- The gripping surface on each jaw of a carton clamp.
- Datum: the middle of the jaw's width and its lower edge. The jaw is a flat aluminium plate 196 mm wide; gussets begin at least 347 mm above the lower edge.
- On half of the jaws a carton sensor looks out 66 mm to one side and 90 mm up, through a 12 mm thread. It sits on the left of some jaws and on the right of others.
- Force: 990 N on cardboard, which must not be marked; the pad has to hold a 20 kg carton at 24 m/s².
- Wears, and gets replaced on site by the hirer's staff.
- 1,600 a year, plus spares.

Holding 20 × 24 = 480 N with 990 N on two faces takes a friction of at least 0.24, which rubber on cardboard gives and bare aluminium may not. NBR also stands traces of oil. But the parts list has the pad in black, and ordinary black sheet can leave dark streaks on cardboard, so this must change to a light, non-marking grade of NBR, for the spares too. Spread over a carton's end of 180 × 300 mm, the force is only about 18 kPa, so the board isn't dented.

The pad is 5 mm thick, cut from sheet on a steel-rule die, and glued on. It stays 3 mm inside the jaw's sides and 2 mm above its lower edge, so a passing carton doesn't peel it off; the corners have 4 mm radii for the same reason.

A window of 14 × 34 mm frees the sensor's view. It sits to one side, but both faces of the sheet are alike, so the same pad turned over fits the other hand. One spare does for every jaw.

The model, in FreeCAD:

```python
"""Jaw pad, drawn flat: x runs across the jaw from its middle and y up it; the jaw's lower edge lies at y = -580."""

import FreeCAD as App
import Part
from FreeCAD import Vector

JAW_W = 196
JAW_BOTTOM = -580
PAD_T = 5
PAD_TOP = -234
PAD_CORNER = 4
SENSOR_X = 66
SENSOR_Z = -490
SENSOR_WINDOW = (14, 34)


def rounded_block(x0, x1, y0, y1, r, thickness):
    """A flat block on z = 0 with rounded upright edges."""
    block = Part.makeBox(x1 - x0, y1 - y0, thickness, Vector(x0, y0, 0))
    upright = [e for e in block.Edges if e.BoundBox.ZLength > thickness / 2]
    return block.makeFillet(r, upright)


pad = rounded_block(3 - JAW_W / 2, JAW_W / 2 - 3, JAW_BOTTOM + 2, PAD_TOP, PAD_CORNER, PAD_T)
window = rounded_block(
    SENSOR_X - SENSOR_WINDOW[0] / 2,
    SENSOR_X + SENSOR_WINDOW[0] / 2,
    SENSOR_Z - SENSOR_WINDOW[1] / 2,
    SENSOR_Z + SENSOR_WINDOW[1] / 2,
    PAD_CORNER,
    PAD_T,
)

result = pad.cut(window)
Part.show(result)
```
